Between a hanging post's foot and the beam below it there is a gap of 30 mm to fill. Origin: the rail's centre line, x to the right, y along the rail.

The foot above is a 10 mm steel plate from x = -106 to 28 and 84 mm wide, centred on y = 0. The steel seat below is 15 mm thick and tapped for two M12 screws at x = 6 and x = -26, y = 0, which come down through the foot and carry the beam. Two 10 mm spring pins at x = 0, y = ±29 pass through all three parts.

About 1.5 kN hangs here. If one trolley sticks while the other drives, the joint sees up to 525 Nm of twist about the vertical, at which the wheels slip. The joint must not settle and loosen. The surroundings are damp. Quantity: 60 a year.

A plain solid packer does this job. I use 80 × 30 mm flat bar in 6061-T6: the stock already has both the width and the 30 mm height, so the shop only saws it to 140 mm and drills four holes. It spans x = -110 to 30, which supports the foot over its full length.

The screw holes are 13.5 mm, so the M12 screws only clamp. The pins take the twist in close 10 mm holes. At 58 mm apart, 525 Nm puts 9.1 kN on each. The foot pushes a pin one way and the seat pushes it the other, 42.5 mm apart from mid-plate to mid-plate, so the pin tends to tip. The upper and lower halves of the block's hole hold it, with 15 mm between their middles: 9.1 × 42.5 / 15 = 26 kN on each half's 10 × 15 mm, or about 170 MPa. 6061-T6 yields at 240 MPa or more, so the hole holds even without the screws' friction.

The finish is 15 µm of anodising. Thick paint would creep under the screws and let the joint settle. The film also helps to separate the aluminium from the steel in damp air.

The part in CadQuery (millimetres):

```python
"""Pivot block. It stands on z = 0, the seat's top face; x = 0 lies straight below the rail's centre line."""

import cadquery as cq

SIDES = (-1, 1)
CLEAR = {3: 3.2, 4: 4.5, 5: 5.5, 6: 6.6, 8: 9, 12: 13.5, 14: 15}
PAD_H = 30
BLOCK_L = 140
BLOCK_W = 80
BLOCK_X = -40
KING_X, DOWEL_D, DOWEL_Y = (6, -26), 10, 29  # at each foot two screws carry the machine, and two spring pins take the trolley's twist

result = (
    cq.Workplane("XY")
    .center(BLOCK_X, 0)
    .rect(BLOCK_L, BLOCK_W)
    .extrude(PAD_H)
    .workplane(origin=(0, 0, 0))
    .pushPoints([(x, 0) for x in KING_X])
    .circle(CLEAR[12] / 2)
    .cutThruAll()
    .pushPoints([(0, s * DOWEL_Y) for s in SIDES])
    .circle(DOWEL_D / 2)
    .cutThruAll()
)
```
